A drone's swinging saw boom hangs from this sliding body; 20 a year. Datum: the swing axis at the body's underside, x aft, z up. Four ball-bearing blocks with 30 x 34 mm bases bolt to its sides at x = -17 and 54, z = 22, y = ±39, each by four M3 at 18 x 24 mm; the two at y = 39 sit on shims, nominally 0.5 mm and each picked from 0.1 to 0.9 mm, so that the blocks lie on their guide rods' 100 mm centres. A bearing housing, 26 mm across with a 46 x 4 mm flange and four M3 on 38 mm, stands on the axis. A 20 x 40 mm servo, centred at x = 40.8, reaches z = 37; its ears screw down at 10 x 48 mm. Its pinion meshes 42 mm from the axis with 0.16 mm backlash. A 5 mm pin on a 26 mm radius rises 4 mm into the underside and must stop the swing at ±22 degrees against 14 N m. The boom tilts the housing with 4.2 N m. A control box hangs below from four M3 at x = 60 and 70, y = ±13; the servo's leads pass down to it at x = 61. A lid, which carries the drive screw's nut, closes the top with four 2.9 mm tapping screws at x = -30 and 72, y = ±33. A front plate takes four more at y = ±30, z = 6 and 28.

The gears set the accuracy. With 0.16 mm of backlash, the centres may close by 0.16 / (2 tan 20°) = 0.22 mm before the teeth bind, which a raw print cannot promise over 42 mm. The box is therefore printed in nylon powder, and the seats of housing and servo are cut in one set-up.

The floor is 7 mm thick because it carries the tilting housing. A rib 3 mm thick and 21 mm high crosses it between housing and servo and takes the moment to the 3 mm side walls. The box is 112 x 78 x 49 mm, which covers the blocks' bases and stands taller than the servo. Inserts in inner bosses take the blocks' screws, and two shallow pockets seat the shims.

A curved slot, 5.6 mm wide, ends the swing. At stall the pin presses with 14 / 0.026 = 540 N on 5 x 4 mm, or 27 MPa, which the nylon bears. The front wall has a service window.

The part in build123d (millimetres):

```python
"""Carriage. Its origin lies on the yaw axis, under the floor. The seats of housing and servo set the gears' centres; the curved slot ends the boom's swing."""

from math import cos, degrees, radians, sin, sqrt
from build123d import *

M3_CLEAR = 3.4
PILOT = 2.3
SLIP = 0.1
LEAD_IN = 0.5
ROD_Y = 50
ROD_Z = 298
BLOCK, BLOCK_HOLES, BLOCK_RISE, BLOCK_FLANGE, BLOCKS_X = (30, 34, 22), (18, 24), 11, 18, (-17, 54)  # SC8UU
YAW_X = -75
CARRIAGE_Z = 276
CARRIAGE_X = (-35, 77)
CARRIAGE_H = 49
CARRIAGE_FLOOR = 7
CARRIAGE_WALL = 3
CARRIAGE_RIB_X, CARRIAGE_RIB_TOP = (24, 27), 28  # across the floor, between yaw housing and servo
CARRIAGE_Y = ROD_Y - BLOCK_RISE
SHIM_T = 0.5  # nominal, under the blocks at y = 39
LID_SCREWS = [(x, y) for x in (-30, 72) for y in (-33, 33)]
FRONT_SCREWS = [(y, z) for y in (-30, 30) for z in (6, 28)]
MODULE = 1
WHEEL_TEETH = 64
PINION_TEETH = 20
PINION_Y = -10
CENTRES = MODULE * (WHEEL_TEETH + PINION_TEETH) / 2
PINION_X = sqrt(CENTRES ** 2 - PINION_Y ** 2)
HOUSING_D = 26
HOUSING_PCD = 38
YAW_RANGE = 22
STOP_PIN = (5, 16)
STOP_PIN_R = 26
STOP_SLOT_W = 5.6
SERVO, SERVO_HOLES, SERVO_EARS = (20, 40, 38), (10, 48), (CARRIAGE_FLOOR, 2.5)  # standard servo
BOX_X = 21
BOX_SCREWS = [(x, y) for x in (-36, -26) for y in (-13, 13)]
SERVO_PORT_X = -35
UP = (0, 0, 1)
DOWN = (0, 0, -1)
FORE = (-1, 0, 0)
UNDER = (Align.CENTER, Align.CENTER, Align.MAX)


def facing(point, way):
    """A place whose z axis points along way. Screws and holes run from it against that axis."""
    return Location(Plane(origin=point, z_dir=way))


def corners(width, depth, x=0, y=0):
    return [(x + i * width / 2, y + k * depth / 2) for i in (-1, 1) for k in (-1, 1)]


def polar(radius, angle):
    return radius * cos(radians(angle)), radius * sin(radians(angle))


def level(points, z, way=UP):
    return [facing((x, y, z), way) for x, y in points]


def drill(d, depth, *places):
    with Locations(*places):
        Cylinder(d / 2, depth, align=UNDER, mode=Mode.SUBTRACT)


def boss(d, length, *places):
    with Locations(*places):
        Cylinder(d / 2, length, align=UNDER)


def lead_in(d, *mouths):
    with Locations(*mouths):
        Cone(d / 2 - LEAD_IN, d / 2 + LEAD_IN, 2 * LEAD_IN, align=UNDER, mode=Mode.SUBTRACT)


def block(x, y, z, mode=Mode.ADD):
    with Locations((sum(x) / 2, sum(y) / 2, sum(z) / 2)):
        Box(abs(x[1] - x[0]), abs(y[1] - y[0]), abs(z[1] - z[0]), mode=mode)


def insert_holes(*places, depth=6):
    """For heat-set inserts M3 x 4."""
    drill(4, depth, *places)


BLOCK_HEADS = [facing((x, side * (CARRIAGE_Y + BLOCK_FLANGE), ROD_Z - CARRIAGE_Z + z), (0, side, 0)) for side in (-1, 1) for at in BLOCKS_X for x, z in corners(*BLOCK_HOLES, x=at)]
BLOCK_SEATS = [head * Pos(0, 0, -BLOCK_FLANGE - SHIM_T * (head.position.Y > 0)) for head in BLOCK_HEADS]
SERVO_WINDOW = (SERVO[0] + SLIP, SERVO[1] + SLIP, 1.5)
HOUSING_SEAT = HOUSING_D + SLIP / 2
HOUSING_HOLES = [polar(HOUSING_PCD / 2, 45 + 90 * k) for k in range(4)]
SERVO_SEATS = corners(*SERVO_HOLES, x=PINION_X)
BOX_HOLES = [(BOX_X - YAW_X + x, y) for x, y in BOX_SCREWS]
FRONT_SEATS = [facing((CARRIAGE_X[0], y, z), FORE) for y, z in FRONT_SCREWS]

(front, rear), half, wall = CARRIAGE_X, CARRIAGE_Y, CARRIAGE_WALL
swing = YAW_RANGE - degrees((STOP_SLOT_W - STOP_PIN[0]) / 2 / STOP_PIN_R)
with BuildPart() as box:
    with BuildSketch():
        with Locations(((front + rear) / 2, 0)):
            RectangleRounded(rear - front, 2 * half, 2)
    extrude(amount=CARRIAGE_H)
    block((front + wall, rear - wall), (wall - half, half - wall), (CARRIAGE_FLOOR, CARRIAGE_H), Mode.SUBTRACT)
    block((front, front + wall), (-23, 23), (CARRIAGE_FLOOR + 4, CARRIAGE_H - 8), Mode.SUBTRACT)  # service window
    boss(9, 8, *BLOCK_SEATS)
    boss(8, 11, *FRONT_SEATS)
    boss(8, 12, *level(LID_SCREWS, CARRIAGE_H))
    block(CARRIAGE_RIB_X, (wall - half, half - wall), (CARRIAGE_FLOOR, CARRIAGE_RIB_TOP))  # takes the boom's moment to the side walls
    with BuildSketch():
        with Locations((PINION_X, 0)):
            RectangleRounded(*SERVO_WINDOW)
        SlotArc(CenterArc((0, 0), STOP_PIN_R, 180 - swing, 2 * swing, mode=Mode.PRIVATE), STOP_SLOT_W)
    extrude(amount=SERVO_EARS[0], mode=Mode.SUBTRACT)
    with Locations(*[(x, half, ROD_Z - CARRIAGE_Z) for x in BLOCKS_X]):  # seats of the shims
        Box(BLOCK[0] + 1, 2 * SHIM_T, BLOCK[1] + 1, mode=Mode.SUBTRACT)
    drill(HOUSING_SEAT, CARRIAGE_FLOOR, facing((0, 0, 0), DOWN))
    lead_in(HOUSING_SEAT, facing((0, 0, CARRIAGE_FLOOR), UP))
    drill(M3_CLEAR, CARRIAGE_FLOOR, *level(HOUSING_HOLES + BOX_HOLES, CARRIAGE_FLOOR))
    drill(8, CARRIAGE_FLOOR, facing((BOX_X - YAW_X + SERVO_PORT_X, 0, 0), DOWN))
    drill(PILOT, SERVO_EARS[0], *level(SERVO_SEATS, SERVO_EARS[0]))
    drill(PILOT, 9, *level(LID_SCREWS, CARRIAGE_H), *FRONT_SEATS)
    insert_holes(*BLOCK_SEATS, depth=8)

result = box.part
```
